A 1.3 kg servo motor drives a belt on a robot's elbow. This part holds the motor on the elbow's flat cover and lets the belt be tightened.

Datum: the motor's axis at mid-travel, and the cover's face.

- Motor: 60 mm square flange, 6 mm thick, with four 4.5 mm holes on a 70 mm circle at 45°; pilot 50 mm across and 2.5 mm high. Its pulley, 42 mm across, reaches through into the cover.
- Cover: four M4 threads at ±18 mm along the belt and ±36.5 mm across. Its opening for the pulley is 45 mm wide, and reaches 28.6 mm from the datum toward the driven pulley and 24.6 mm the other way.
- Travel: ±2 mm along the belt.
- An M4 adjusting screw pushes on the edge that faces the driven pulley, 37 mm to one side of the axis and 4.5 mm above the cover.
- Belt pull: about 100 N at peak torque.
- The joint to the cover is sealed with paste against dust.
- Quantity: 300 a year.

A flat plate does all of this, so it is laser-cut from 5 mm S235, 62 × 84 mm. Steel of that thickness takes M4 threads for the motor directly: a 10 mm screw through the 6 mm flange has 4 mm of thread and doesn't reach the cover. No nuts are needed where no spanner gets in.

Four slots, 4.5 mm wide with 4 mm between their end centres, give the ±2 mm of travel. They lie outside the motor's 60 mm square, so their screws can be reached with the motor on. The adjusting screw bears on the plain edge.

The motor's seat must be true to its pilot, so the 50 mm hole is cut small and then bored, with a 0.4 mm lead-in. The 42 mm pulley passes through it. Zinc plating protects the plate and leaves the faces flat for the sealing paste. At the tight end of the travel, though, the edge toward the driven pulley overlaps the cover's opening by only 0.4 mm (31 - 2 - 28.6), which is too narrow to rely on. So once the belt is set, a bead of the same paste is run along the middle 45 mm of that edge, which is the width of the opening. It stops short of the adjusting screw, and is renewed whenever the belt is tightened again.

CAD program (CadQuery, mm):

```python
"""Roll motor plate. z = 0 is the motor's seat, and the cover's face is at z = 5; x runs along the belt, toward the driven pulley."""

import cadquery as cq

CLEAR = {3: 3.4, 4: 4.5, 5: 5.5, 6: 6.6, 8: 9, 10: 11, 12: 13.5, 16: 18}  # ISO 273, medium

MOTOR_60_PILOT, MOTOR_60_PCD, MOTOR_60_SCREW = 50, 70, 4  # the motor that this plate holds
SLIDE_T = 5
SLIDE_TRAVEL = 4
SLIDE_4, SLIDE_4_SPOTS = (31, 42), (36, 73)  # half sizes of the plate, and the spacing of its screws
LEAD = 0.4  # the chamfer of a seat's mouth

half = SLIDE_4

plate = (
    cq.Workplane("XY")
    .box(2 * half[0], 2 * half[1], SLIDE_T, centered=(True, True, False))
    .edges("|Z")
    .fillet(3)  # once the belt is set, the middle 45 mm of the +x edge gets a bead of sealing paste
    .faces(">Z")
    .workplane(origin=(0, 0, SLIDE_T))
    .tag("top")
    .rarray(*SLIDE_4_SPOTS, 2, 2)
    .slot2D(SLIDE_TRAVEL + CLEAR[4], CLEAR[4])
    .cutThruAll()
    .workplaneFromTagged("top")
    .polarArray(MOTOR_60_PCD / 2, 45, 360, 4)
    .hole(MOTOR_60_SCREW)
    .workplaneFromTagged("top")
    .hole(MOTOR_60_PILOT)
    .faces("<Z")
    .edges(cq.selectors.RadiusNthSelector(-1))
    .chamfer(LEAD)
)

result = plate
```
